- A robot's upright frame ends in a level steel tube, 30 mm deep and 40 mm high with 1.2 mm walls. Both of its ends are cut to a 35 mm radius at the top and lie open. This part closes one end, so that the frame looks and feels like one rounded piece.
- Datum: the centre of that radius, 35 mm in from the tube's end and 35 mm below its top.
- The side walls are 27.6 mm apart inside. The bottom wall's inner face is 3.8 mm below the datum. The tube's long corners are rounded, 2 mm outside and 0.8 mm inside.
- The top wall runs out to a thin edge 9 mm outboard of the datum.
- It carries no load but knocks, and people pull the robot about by this corner.
- The frame is painted afterwards; no step may show. 2,000 a year.

The gap is a curved band, so a rolled strip fills it. It is 1.2 mm DC01, the same thickness as the tube, so that both take the weld's heat alike and the joint can be ground flush.

The strip is 27.2 mm wide and sits between the side walls, which locate it sideways; a jig must hold it flush with their cut edges while it is tacked. At the full 27.6 mm it would have no play, and a tube slightly under size wouldn't take it; 27.2 mm leaves 0.2 mm a side for the weld. Its outer face has the tube's own 35 mm radius, so no step remains. From the level of the centre it curves up through 74° and stops 0.6 mm short of the top wall's thin edge. A curve of 70° would leave about 3 mm. That is 2.5 times the sheet's thickness, and the thin edge melts back from such a gap, so the weld wouldn't bridge it cleanly. At 74° square upper corners would foul the tube's rounded inner corners by 0.1 mm, so both are clipped by 1 mm at 45°. Below the centre a straight leg of 3 mm runs down, and ends 0.8 mm above the bottom wall, clear of the tube's rounded inner corners.

Cut flat, it is a rectangle about 47.4 mm long, with two clipped corners and no holes. One piece fits either end.

The part in CadQuery (millimetres):

```python
"""Frame shoulder. A rolled strip between the rail's side walls; its origin is the middle of the round."""

import cadquery as cq

SKIN = 1.2
FRAME_DEPTH = 30
FRAME_R = 35
RAIL = 40
TUBE_R = 2
SHOULDER_ANGLE, SHOULDER_LEG = 74, RAIL - FRAME_R - TUBE_R  # the strip that closes each end of the top rail
SHOULDER_GAP, SHOULDER_CLIP = 0.2, 1  # on each side, for the weld; off the upper corners, which clear the tube's rounded ones


section = cq.Sketch().push([(FRAME_R - SKIN / 2, 0)]).rect(SKIN, FRAME_DEPTH - 2 * (SKIN + SHOULDER_GAP))
leg = cq.Workplane("XY").placeSketch(section).extrude(-SHOULDER_LEG)
shoulder = (
    cq.Workplane("XY")
    .placeSketch(section)
    .revolve(SHOULDER_ANGLE, (0, 0, 0), (0, -1, 0))
    .union(leg)
    .edges(">>Z[-2]")
    .chamfer(SHOULDER_CLIP)  # the two short edges of the upper end
)

result = shoulder
```
